The tray of a bench mixer circles at 1.8 mm from the spindle's axis, at up to 2,500 rpm. It is to be balanced as if it weighed 1.7 kg. This part turns with the spindle and cancels that pull.

- Balance needed: 1.7 kg x 1.8 mm = 3.06 kg mm, opposite the crank pin.
- Seat: a 17 mm shaft with a flat 8 mm from its axis, facing the same way as the crank pin.
- Height: it rests on a pulley. The shaft's full diameter ends 16 mm above that, and a fixed deck begins at 18.5 mm.
- Radius: fixed walls stand 36.5 mm from the axis.
- It must not slip round or work loose, and must come off for service.
- Humid air inside the housing.
- Yearly need: 1,000.

Space decides the material. In steel, a half disc of 34 mm radius and 16 mm thickness gives 3.29 kg mm; the hub's half on the pin's side takes off 0.23, which leaves the 3.06 kg mm. In aluminium the weight would have to be about 47 mm thick, and there are 18.5 mm. The radius leaves 2.5 mm to the walls, and the thickness just uses the full part of the shaft.

The half disc has nothing on the pin's side except a 28 mm hub around the 17 mm bore. An M5 set screw passes through the hub there and bears on the flat, which fixes the angle. At 2,500 rpm the weight pulls away from the pin with 210 N, and this presses the screw harder onto the flat. Medium threadlocker keeps the screw from shaking loose, and a key still undoes it.

The outline is laser-cut from plate, with 5 mm radii where the hub meets the half disc and 3 mm at the tips. The bore is reamed and the cross hole tapped afterwards. Zinc plating protects it.

CAD program (build123d, mm):

```python
"""Counterweight."""

from collections import namedtuple
from build123d import *

DRIVE_M = 5
Bearing = namedtuple("Bearing", "bore outside width ring shoulder fit tight")  # only the bore is used here: it is the shaft's diameter
B6203 = Bearing(17, 40, 12, 24.4, 35, "P7", 0.03)
WEIGHT_R, WEIGHT_HUB, WEIGHT_H, WEIGHT_TIP, WEIGHT_ROOT = 34, 28, 16, 3, 5
UP = (Align.CENTER, Align.CENTER, Align.MIN)


def weight_outline():
    """Half a disc, opposite the crank pin."""
    with BuildSketch() as weight:
        Circle(WEIGHT_R)
        Rectangle(WEIGHT_R, 2 * WEIGHT_R, align=(Align.MIN, Align.CENTER), mode=Mode.SUBTRACT)
        Circle(WEIGHT_HUB / 2)
        fillet([v for v in weight.vertices() if abs(v.X) < 0.01 and abs(v.Y) > WEIGHT_R - 1], WEIGHT_TIP)
        fillet([v for v in weight.vertices() if abs(v.X) < 0.01 and abs(v.Y) < WEIGHT_HUB / 2 + 1], WEIGHT_ROOT)
    return weight.sketch


with BuildPart() as weight:
    extrude(weight_outline(), amount=WEIGHT_H)
    Hole(B6203.bore / 2)
    with Locations(Pos(0, 0, WEIGHT_H / 2) * Rot(0, 90, 0)):
        Cylinder(DRIVE_M / 2, WEIGHT_HUB / 2, align=UP, mode=Mode.SUBTRACT)  # set screw

result = weight.part
```
